This link keeps a toy robot's forearm parallel to its body while the arm swings out through 75°. It joins two upright posts, 31 mm apart. Both are 4.6 mm across at the root and taper by 0.7° a side.

- Shoulder post: hangs from the chest and is 8.5 mm long, down to a screw flange.
- Elbow post: stands on the forearm and is 6.2 mm long, up to a screw flange. It starts level with the lower end of the shoulder post.

A second arm moves parallel to the link. Its flank comes within 4.4 mm of the line between the posts, and its round end, 22.5 mm from the shoulder, within 2.6 mm. A child who pushes on the door's edge can load the link with about 100 N along its length, in either direction. It must turn freely, without oiling by the user. We need 400,000 a year; one shape should serve left and right.

The push of 100 N decides the section, and the second arm limits the width. I use an ABS bar 3.7 mm wide and 6 mm high, cored from below by a 1.3 mm groove that leaves a 1.5 mm top. About 16 mm² remains, and 15 mm² beside the elbow's bore, so the mean stress there is 100 / 15 = 7 MPa. At the bore's edge, where the post bears, it peaks at two to three times that, 20 MPa at most, or half of the 40 MPa or so that ABS stands. Buckling would need over 500 N.

The eyes are 7.3 mm across, which leaves 1.3 mm round each bore and still clears the second arm. The shoulder eye is 8.3 mm high and the elbow eye 6 mm, so each has 0.2 mm of end play under its screw flange.

Each bore starts at 4.72 mm and tapers with its post: the shoulder bore is wide at the top, the elbow bore at the bottom. The play is thus even along the post, and the taper is also the mould's draft. A plain two-plate mould makes it.

The part in OpenSCAD (millimetres):

```openscad
// Guide link.

$fn = 96;

WALL = 1.5;  // wall thickness
DRAFT = 0.7;
FRAME_Z = 41;
ARM_LENGTH = 31;
ARM_Z = 32.6;
ARM_HEIGHT = 6;
EYE_BORE = 4.72;
EYE = 7.3;
EYE_PLAY = 0.1;
EPS = 0.01;

// An upright disc. It is full size at the height start and narrows by the draft towards end.
module disc(diameter, at, start, end) {
    r = diameter / 2;
    tip = r - abs(end - start) * tan(DRAFT);
    translate([at[0], at[1], min(start, end)])
        cylinder(h = abs(end - start), r1 = start < end ? r : tip, r2 = start < end ? tip : r);
}

// A slot between two centres, drafted like the disc.
module slot(from, to, width, start, end) {
    hull()
        for (at = [from, to])
            disc(width, at, start, end);
}

// A link with an eye at each end: the shoulder at the origin, the elbow along x. The shoulder eye reaches up to the chest frame.
module arm_link() {
    shoulder = [0, 0];
    elbow = [ARM_LENGTH, 0];
    top = FRAME_Z - EYE_PLAY - ARM_Z;

    difference() {
        union() {
            slot(shoulder, elbow, 3.7, ARM_HEIGHT, 0);
            for (at = [shoulder, elbow])
                disc(EYE, at, ARM_HEIGHT, 0);
            disc(EYE, shoulder, ARM_HEIGHT, top);
        }
        slot([5.5, 0], [ARM_LENGTH - 5.5, 0], 1.3, -EPS, ARM_HEIGHT - WALL);
        disc(EYE_BORE, shoulder, top + EPS, -EPS);
        disc(EYE_BORE, elbow, -EPS, ARM_HEIGHT + EPS);
    }
}

arm_link();
```
